The square cell of an 813 mm telescope mirror needs a post at its lowest corner. Take the optical axis as datum, with depth counted from the tipping axis, positive to the back. The cell's side bars, 25 x 50 mm, meet the post at 45° between depths 50 and 100; their outer faces run through points 448 mm out and 51 mm to either side. A truss foot bolts to its front at depth -52, over a 12 mm aluminium spacer, with two M8 bolts 429 mm out and 33 mm to either side, each pulling about 75 N. A 6 mm web stands on its back at depth 100, and two small cover rests on its sides, 420 mm out. The post opposite fills 410 to 448 mm out, and carries a finder that adds 0.4 kg m; this one must balance both. Five a year, outdoors.

It is a bar of S235, 152 mm long from the truss foot's spacer to the cell's back, sawn from 45 mm plate and welded between the side bars. Flat bar is rolled 100 or 110 mm wide, but not 102. The width of 102 mm brings its sides to the bars' sawn ends.

The inner face stays 410 mm out, 3.5 mm clear of the glass. A thickness of 38 mm would match the post opposite but not its finder, so the bar is 45 mm thick and grows outward. The extra 7 x 102 x 152 mm weighs 0.85 kg, and at 451 mm it gives 0.38 kg m, close to the 0.4 asked. Weight needed for balance thus sits in the frame, with nothing to bolt on.

The two M8 threads are 15 mm deep and 3.5 mm off the bar's middle, to stay at 429 mm. They are tapped after welding, so that they match the truss.

The model, in CadQuery:

```python
"""Bottom post: z is the depth; x runs outward from the bar's middle, 432.5 mm from the optical axis."""

import cadquery as cq

PITCH = {3: 0.5, 4: 0.7, 5: 0.8, 6: 1, 8: 1.25, 10: 1.5, 12: 1.75, 16: 2, 20: 2.5}


def tapped(size, thread):
    """A blind tapped hole, upward from the origin; it ends in the drill's point."""
    d = size - PITCH[size]
    depth = thread + 3 * PITCH[size]
    return (
        cq.Workplane("XZ")
        .polyline([
            (0, 0),
            (size / 2, 0),
            (size / 2, thread),
            (d / 2, thread),
            (d / 2, depth),
            (0, depth + 0.3 * d),
        ])
        .close()
        .revolve(360, (0, 0), (0, 1))
    )


CELL_BACK = 100
POST_T = 38
POST_W = 102
POST_FRONT = -52
FOOT_BOLTS = [(0, -33), (0, 33)]
BOTTOM_POST_T = 45  # thicker, against the weight of the finder
BOTTOM_POST_OUT = (BOTTOM_POST_T - POST_T) / 2

piece = (
    cq.Workplane("XY", origin=(0, 0, POST_FRONT))
    .rect(BOTTOM_POST_T, POST_W)
    .extrude(CELL_BACK - POST_FRONT)
)
for x, y in FOOT_BOLTS:
    piece = piece.cut(tapped(8, 15).translate((x - BOTTOM_POST_OUT, y, POST_FRONT)))

result = piece
```
